This link sits in the right knee of a worn lifting frame, between the thigh's block and the shank's. The datum is the knee pivot.

**Above:** the thigh block is 24 mm thick. Round the pivot its lap, of radius 22, fills the inner half, with a 1 mm washer on the mid-plane. The outer half is cleared there to a radius of 22.5, for our lap. Ahead of that its flat underside, level with the pivot, meets the link when the leg is straight; a rubber buffer sits 38 mm forward. Our bearing is a flanged bush: 17 mm seat, 11.5 long overall, flange 21 × 1.5 on the outside.

**Below:** a 6 mm pin runs fore and aft, 50 mm under the pivot, with its middle 25 mm ahead. The shank block has three fingers 6 mm wide, 13 apart, reaching 12.5 mm above the pin. Its floor is 12.5 mm below the pin and square to the link at the inward, loaded end of the swing. From there it may swing 7° outward, no more.

Loads: 600 N down, 9.6 N m on the front stop, 21 N m on the inward stop. Make 60 a year.

Two crossed hinges with stops built in, at 60 a year, suit powder printing in PA12. The bush seat and the pin bore are reamed afterwards.

The body is 48 mm wide and 24 mm thick, and its flat top is level with the pivot, so it meets the thigh block squarely and takes the 9.6 N m. Round the pivot the inner half is cleared to a radius of 22.5, which leaves an 11.5 mm outer lap for the bush, with its flange sunk.

At the lower end three slots, 7 mm wide, make four fingers. The slot floors are 12.5 mm above the pin and the finger tips 12.5 mm below it, so both meet the shank block at the loaded stop. The inner 7 mm of each tip are square and stand flat on the shank block under the 21 N m. The outer 7 mm are bevelled by 7°, with the corner rounded to a radius of 4, so some 3.5 mm of flat are left to end the swing the other way.

There are also two small blind holes, in the outer and the front face.

CAD program (FreeCAD, mm):

```python
"""Right knee link."""

import math
import FreeCAD as App
import Part
from FreeCAD import Vector

RIGHT, LEFT = -1, 1
KNEE_SET_BACK = 16             # the pivot lies behind the tubes, so that a straight leg locks under load
KNEE_TO_COMB = 50
KNEE_COMB_RANGE = (-12, -5)
BLOCK_W, BLOCK_T = 48, 24
BLOCK_REAR = 15
EDGE = 0.8
KNEE_BOSS_R = 22
PIP_D, PIP_DEPTH, PIP_X, PIP_Z = 3, 2, 28, (-5, -22)  # small blind holes in the knee link's outer and front face
LAP_GAP = 1
LAP_PLAY = 0.5
BUSH_D = 17
BUSH_FLANGE_D = 21
BUSH_FLANGE_T = 1.5
LAP_T = (BLOCK_T - LAP_GAP) / 2
FINGER_W, FINGER_PITCH, FINGER_PLAY, COMB_ROOT = 6, 13, 0.5, 12.5
COMB_PIN_D = 6
COMB_RELIEF, FINGER_R = 5, 4                    # the knee comb's shoulders begin so far from its middle
COMB_X = BLOCK_W / 2 - BLOCK_REAR               # middle of the knee comb, ahead of the tubes
SLOT_PLAY = 0.5


def sin(degrees):
    return math.sin(math.radians(degrees))


def cos(degrees):
    return math.cos(math.radians(degrees))


def bore(piece, at, toward, d, depth, lead=0.5):
    """A hole from at along toward, with a lead-in."""
    at, toward = Vector(*at), Vector(*toward)
    piece = piece.cut(Part.makeCylinder(d / 2, depth, at, toward))
    if lead:
        piece = piece.cut(Part.makeCone(d / 2 + lead, d / 2, lead, at, toward))
    return piece


def lap_pocket(piece, radius, half):
    """Room for the other lap, in the outer (1) or the inner (-1) half of a block."""
    return bore(piece, (0, -half * LAP_GAP / 2, 0), (0, half, 0), 2 * (radius + LAP_PLAY), BLOCK_T, lead=0)


def pivot_eye(piece):
    """The outer lap holds the bush."""
    piece = bore(piece, (0, BLOCK_T / 2 - BUSH_FLANGE_T, 0), (0, -1, 0), BUSH_D, LAP_T)
    return bore(piece, (0, BLOCK_T / 2, 0), (0, -1, 0), BUSH_FLANGE_D + SLOT_PLAY, BUSH_FLANGE_T, lead=0)


def shouldered_finger():
    """A finger of the knee comb. Under load the square inner shoulder of its tip stands on the floor of its slot; the bevelled outer one ends the swing back."""
    half, swing = BLOCK_T / 2, KNEE_COMB_RANGE[1] - KNEE_COMB_RANGE[0]
    bevel = [(y, (COMB_ROOT - y * sin(swing)) / cos(swing)) for y in (half, COMB_RELIEF)]
    outline = [(-half, -COMB_ROOT), (half, -COMB_ROOT), *bevel, (-COMB_RELIEF, COMB_ROOT), (-half, COMB_ROOT)]
    points = [Vector(-BLOCK_W, y, -down) for y, down in outline]
    finger = Part.Face(Part.makePolygon(points + points[:1])).extrude(Vector(2 * BLOCK_W, 0, 0))
    corner = Vector(0, half, -bevel[0][1])
    return finger.makeFillet(FINGER_R, [e for e in finger.Edges if e.CenterOfMass.distanceToPoint(corner) < 0.01])


def comb_fork(piece, x, z, finger):
    """Gives a block's lower end the outline of a finger, and cuts three slots."""
    corners = Part.makeBox(2 * BLOCK_W, 2 * BLOCK_T, BLOCK_T, Vector(-BLOCK_W, -BLOCK_T, -BLOCK_T)).cut(finger)
    piece = piece.cut(corners.translated(Vector(x, 0, z)))
    slot_w = FINGER_W + 2 * FINGER_PLAY
    for i in (-1, 0, 1):
        corner = Vector(x + i * FINGER_PITCH - slot_w / 2, -BLOCK_T, z + COMB_ROOT - 2 * BLOCK_T)
        piece = piece.cut(Part.makeBox(slot_w, 2 * BLOCK_T, 2 * BLOCK_T, corner))
    return bore(piece, (x - BLOCK_W / 2, 0, z), (1, 0, 0), COMB_PIN_D, BLOCK_W)


def handed(piece, side):
    """Pieces are drawn for the left side."""
    return piece if side == LEFT else piece.mirror(Vector(0, 0, 0), Vector(0, 1, 0))


def side_edges(piece):
    return [e for e in piece.Edges if abs(abs(e.CenterOfMass.y) - BLOCK_T / 2) < 0.001]


side = RIGHT

rear = KNEE_SET_BACK - BLOCK_REAR
front = rear + BLOCK_W
bottom = -KNEE_TO_COMB - BLOCK_T
y = -BLOCK_T / 2
boss_front = Vector(KNEE_BOSS_R, y, 0)
boss_foot = Vector(rear, y, -math.sqrt(KNEE_BOSS_R**2 - rear**2))
outline = Part.Wire([
    Part.Arc(boss_front, Vector(-KNEE_BOSS_R, y, 0), boss_foot).toShape(),
    *Part.makePolygon([boss_foot, Vector(rear, y, bottom), Vector(front, y, bottom), Vector(front, y, 0), boss_front]).Edges,
])
piece = Part.Face(outline).extrude(Vector(0, BLOCK_T, 0))
piece = piece.makeChamfer(EDGE, side_edges(piece))
piece = lap_pocket(piece, KNEE_BOSS_R, -1)
piece = pivot_eye(piece)
piece = comb_fork(piece, KNEE_SET_BACK + COMB_X, -KNEE_TO_COMB, shouldered_finger())
piece = bore(piece, (PIP_X, BLOCK_T / 2, PIP_Z[0]), (0, -1, 0), PIP_D, PIP_DEPTH, lead=0)
piece = bore(piece, (front, 0, PIP_Z[1]), (-1, 0, 0), PIP_D, PIP_DEPTH, lead=0)

result = handed(piece.removeSplitter(), side)
Part.show(result)
```
